Design the upright that stands between two bays of panels in the long wall of a substation's housing. Dimensions are from its vertical centre line and its mid-height.

- Height from floor to roof: 2284 mm.
- Rails at floor and roof run between the uprights, with their ends 90 mm from the centre line.
- The panels of both bays are fixed from outside by M8 bolts, 61 mm to each side, at ±316, ±598 and ±1001 mm. With the wall closed, nobody can hold a nut.
- A rubber strip 28 mm wide runs under each row of bolts and needs a flat seat.
- The panels have inward folds, whose ends are 95 mm from the centre line.
- The upright carries the snow on 870 × 776 mm of roof at 1.44 kPa, about 1 kN, even with all panels off.
- Four go into each housing, 160 a year, for use outdoors.

The upright has to offer one wide flat face to two bays and stand by itself while the panels are off. I fold it from 4 mm S235 as a shallow channel: a face 180 mm wide with both sides turned 40 mm inward.

The width meets the rails' ends and leaves 5 mm to the panels' folds on each side. The rubber strips reach 75 mm from the centre line, and the face is flat to 82.

The folded sides are there against buckling. A flat strip of 180 × 4, pinned at its ends, would give way at π² × 210,000 × 960/2284² = 380 N, less than the 1 kN of snow. With the sides the second moment rises from 960 to about 114,000 mm⁴, and the limit to some 45 kN.

Twelve holes are tapped M8, because no nut can be held. The 4 mm sheet gives them 3.2 turns.

The model, in OpenSCAD:

```openscad
// Mullion, lying on its back: y is up in the wall, z points out of the housing, and z = 0 is the outer face.

$fn = 96;

HEIGHT = 2290;
ROOM = 2600;  // the transformer's share of the length
SHEET = 3;
FRAME_T = 4;
SKID_H = 260;
FLOOR = SKID_H + SHEET;
EAVES = SKID_H + HEIGHT - SHEET;
WALL_H = EAVES - FLOOR;
MULLION_W = 180;
MULLION_D = 40;
PANEL_PITCH = 870;
MID_PANEL_H = 912;
PANEL_GAP = 2;
BOLT_IN = 56;
BOLT_END = 140;
OUTER_PANEL_H = (WALL_H - MID_PANEL_H - 3 * PANEL_GAP) / 2;
OUTER_PANEL_OFF = (MID_PANEL_H + OUTER_PANEL_H) / 2 + PANEL_GAP;
PANEL_Y = [for (k = [-1, 0, 1]) ROOM / 2 + k * PANEL_PITCH];
SIDE_BOLT_X = PANEL_Y[0] - BOLT_IN;
MID_BOLT_Y = MID_PANEL_H / 2 - BOLT_END;
OUTER_BOLT_Y = OUTER_PANEL_H / 2 - BOLT_END;
BOTH = [-1, 1];
POST_BOLTS = [
    for (s = BOTH, z = [MID_BOLT_Y, OUTER_PANEL_OFF - OUTER_BOLT_Y, OUTER_PANEL_OFF + OUTER_BOLT_Y]) s * z
];
EPS = 0.1;

// Holes right through the face, along z.
module pierce(d, points) {
    for (p = points)
        translate([p[0], p[1], -FRAME_T - EPS])
            cylinder(d = d, h = FRAME_T + 2 * EPS);
}

// A rectangle hanging from y = 0, with its two top corners rounded.
module round_top(width, depth, r) {
    hull() {
        for (side = BOTH)
            translate([side * (width / 2 - r), -r])
                circle(r);
        translate([-width / 2, -depth])
            square([width, depth - r]);
    }
}

// The section of bent sheet; the inside radius is t.
module bent(width, depth, t) {
    difference() {
        round_top(width, depth, 2 * t);
        translate([0, -t])
            round_top(width - 2 * t, depth - t + EPS, t);
    }
}

// A full-height face with both sides folded inward.
module upright_channel(width, depth) {
    rotate([90, 0, 0])
        linear_extrude(height = WALL_H, center = true)
            bent(width, depth, FRAME_T);
}

difference() {
    upright_channel(MULLION_W, MULLION_D);
    pierce(8, [for (side = BOTH, y = POST_BOLTS) [side * (PANEL_PITCH / 2 - SIDE_BOLT_X), y]]);
}
```
